The last gear and output shaft of a servo, 50,000 a year, turns 180° and gives 1.96 N·m at stall to a 25-tooth horn, 5.9 mm across with an M3 x 6 screw, which pulls sideways with 78 N up to 20 mm above the shaft's lower end. From that end, a 6 x 12 x 3 bearing on a fixed 6 mm post lies at 0 to 3, a 6 x 10 x 2.5 bearing at 11.2 to 13.7, a 5 x 1 O-ring in a 6.65 bore at 14.6, and the case's top at 15.6; a potentiometer's sprung tab, 1.66 x 3, reaches up through the post to 4.9. The driving pinion has 10 teeth, module 0.5, 20°, shift 0.4, at 10.85 centres, with teeth from 1.55 to 7.85 under a 14.8 mm wheel, and the case is 17.4 wide inside.

Wheel, journal and spline must run true to one another, so they are one piece, turned from brass, with wheel and spline hobbed.

For 3.3:1 the wheel has 33 teeth. Shortened and shifted inward, they measure 17.15 across and clear the case. The face is 6 wide for the 238 N of the mesh; I estimate 270 MPa at the root against a yield of 310.

The lower bearing is pressed into a recess in the 14 mm hub, so it overlaps the wheel in height. The upper one slides onto a 5.995 journal against a 6.6 shoulder, which passes the neighbouring wheel with 0.15 to spare.

The O-ring's neck, 5 across round the M3 thread, is the shaft's weakest place: 92 MPa of shear at stall, against 179 at yield. The teeth stand nearer their limit. Below, a 1.6 slot springs the potentiometer's tab together, so the sensor has no play.

The part in CadQuery (millimetres):

```python
"""Output gear, with z = 0 at its lower end.

Names that end in _Z are heights above the servo's underside, which lies OUTPUT_Z below that end.
"""

from math import acos, cos, pi, radians, sin, tan
import cadquery as cq


class Gear:
    def __init__(self, module, teeth, shift, thinning, addendum=1):
        self.module, self.teeth, self.shift = module, teeth, shift
        self.thinning, self.addendum = thinning, addendum


PRESSURE_ANGLE = 20
OUTPUT_WHEEL = Gear(0.5, 33, -0.2, 0.01, 0.85)


def pitch_d(gear):
    return gear.module * gear.teeth


def tip_d(gear):
    return gear.module * (gear.teeth + 2 * gear.addendum + 2 * gear.shift)


def root_d(gear):
    return gear.module * (gear.teeth - 2.5 + 2 * gear.shift)


class Bearing:
    def __init__(self, bore, outside, width, ring):
        self.bore, self.outside, self.width, self.ring = bore, outside, width, ring


GEAR_1_Z = 26.05
PINION_1_L = 2.9
PINION_3_Z = GEAR_1_Z + PINION_1_L
LEAD_IN = 0.3
SPLINE_TEETH, SPLINE_D, SPLINE_ROOT, SPLINE_LAND = 25, 5.9, 5.4, 0.16  # the grooves are round-bottomed
SPLINE_Z, TIP_Z, TIP_CHAMFER = 42.9, 47.4, 0.35
HORN_THREAD, HORN_THREAD_L, HORN_DRILL, HORN_DRILL_L = 3, 6, 2.5, 8
OUTPUT_Z, HUB_D, OUTPUT_WHEEL_Z, OUTPUT_WHEEL_W = 27.4, 14, PINION_3_Z, 6
LOWER_BEARING, UPPER_BEARING = Bearing(6, 12, 3, 0.8), Bearing(6, 10, 2.5, 0.5)  # MR126 and MR106, both open
UPPER_BEARING_Z, SHOULDER_D, SEAT_LEAD = 38.6, 6.6, 0.2
SEAT_PRESS, JOURNAL_PLAY = 0.006, 0.005  # the lower bearing is pressed into the gear (N7), the upper one slides on (g5)
RELIEF, RING_LAND = 0.1, 0.5  # a shoulder touches one ring only
NECK_D = 5
NECK_Z = 41.3
SLOT_W, SLOT_L, SLOT_TOP_Z = 1.6, 4.8, 32.6  # drives the potentiometer


def level(z):
    return cq.Workplane("XY").workplane(offset=z)


def turned(points):
    """A section (radius, z) turned about z."""
    return cq.Workplane("XZ").polyline(points).close().revolve(360, (0, 0, 0), (0, 1, 0))


def polar(radius, angle):
    return radius * cos(angle), radius * sin(angle)


def toothed(z, gear, outside):
    """Involute teeth out to a diameter; one tooth stands on +x."""
    tip, root, angle = outside / 2, root_d(gear) / 2, radians(PRESSURE_ANGLE)
    base, pitch = pitch_d(gear) / 2 * cos(angle), 2 * pi / gear.teeth
    thickness = gear.module * (pi / 2 + 2 * gear.shift * tan(angle)) - gear.thinning

    def half(r):
        roll = acos(min(base / r, 1))
        return thickness / pitch_d(gear) + tan(angle) - angle - tan(roll) + roll

    foot = base if base > root + 0.03 else root
    radii = [foot + (tip - foot) * k / 4 for k in range(5)]
    outline = level(z).moveTo(*polar(root, -half(root)))
    for k in range(gear.teeth):
        middle = k * pitch
        if foot > root:
            outline = outline.lineTo(*polar(foot, middle - half(foot)))
        outline = (
            outline.spline([polar(r, middle - half(r)) for r in radii[1:]], includeCurrent=True)
            .threePointArc(polar(tip, middle), polar(tip, middle + half(tip)))
            .spline([polar(r, middle + half(r)) for r in radii[-2::-1]], includeCurrent=True)
        )
        if foot > root:
            outline = outline.lineTo(*polar(root, middle + half(root)))
        outline = outline.threePointArc(polar(root, middle + pitch / 2), polar(root, middle + pitch - half(root)))
    return outline.close()


def output_section():
    """The turned blank of the output gear."""
    wheel, seat, tip = OUTPUT_WHEEL_Z - OUTPUT_Z, UPPER_BEARING_Z - OUTPUT_Z, TIP_Z - OUTPUT_Z
    neck, spline, deep = NECK_Z - OUTPUT_Z, SPLINE_Z - OUTPUT_Z, LOWER_BEARING.width
    recess, journal, rim = (LOWER_BEARING.outside - SEAT_PRESS) / 2, (UPPER_BEARING.bore - JOURNAL_PLAY) / 2, tip_d(OUTPUT_WHEEL) / 2
    return [
        (0, deep + RELIEF), (recess - RING_LAND, deep + RELIEF), (recess - RING_LAND, deep), (recess, deep), (recess, 0.3), (recess + 0.3, 0),
        (HUB_D / 2 - 0.2, 0), (HUB_D / 2, 0.2), (HUB_D / 2, wheel), (rim, wheel), (rim, wheel + OUTPUT_WHEEL_W),
        (SHOULDER_D / 2, wheel + OUTPUT_WHEEL_W), (SHOULDER_D / 2, seat), (journal, seat), (journal, neck - SEAT_LEAD), (journal - SEAT_LEAD, neck),
        (NECK_D / 2, neck), (NECK_D / 2, spline), (SPLINE_D / 2, spline), (SPLINE_D / 2, tip - TIP_CHAMFER), (SPLINE_D / 2 - TIP_CHAMFER, tip), (0, tip)]


def tooth_gaps(z, gear, width):
    """What the hob takes out of a blank."""
    outside = tip_d(gear) + 0.02
    return level(z).circle((outside + 1) / 2).extrude(width).cut(toothed(z, gear, outside).extrude(width))


def spline_grooves(z, length):
    """25 round-bottomed grooves; one lies on +x."""
    tip, root = SPLINE_D / 2, SPLINE_ROOT / 2
    x, y = polar(tip, pi / SPLINE_TEETH - SPLINE_LAND / 2 / tip)
    radius = ((x - root) ** 2 + y ** 2) / (2 * (x - root))
    return level(z).polarArray(root + radius, 0, 360, SPLINE_TEETH).circle(radius).extrude(length)


tip = TIP_Z - OUTPUT_Z
thread, drill, bottom = HORN_THREAD / 2, HORN_DRILL / 2, tip - HORN_DRILL_L
tapped = [(0, tip), (thread + 0.2, tip), (thread, tip - 0.2), (thread, tip - HORN_THREAD_L), (drill, tip - HORN_THREAD_L), (drill, bottom), (0, bottom - 0.3 * HORN_DRILL)]
slot_mouth = cq.selectors.BoxSelector(
    (-SLOT_L, -SLOT_L, LOWER_BEARING.width + RELIEF / 2),
    (SLOT_L, SLOT_L, LOWER_BEARING.width + 2 * RELIEF),
    boundingbox=True,
)

result = (
    turned(output_section())
    .cut(tooth_gaps(OUTPUT_WHEEL_Z - OUTPUT_Z, OUTPUT_WHEEL, OUTPUT_WHEEL_W))
    .cut(spline_grooves(SPLINE_Z - OUTPUT_Z, TIP_Z - SPLINE_Z))
    .cut(level(0).slot2D(SLOT_L, SLOT_W).extrude(SLOT_TOP_Z - OUTPUT_Z))
    .edges(slot_mouth)
    .chamfer(LEAD_IN)
    .cut(turned(tapped))
)
```
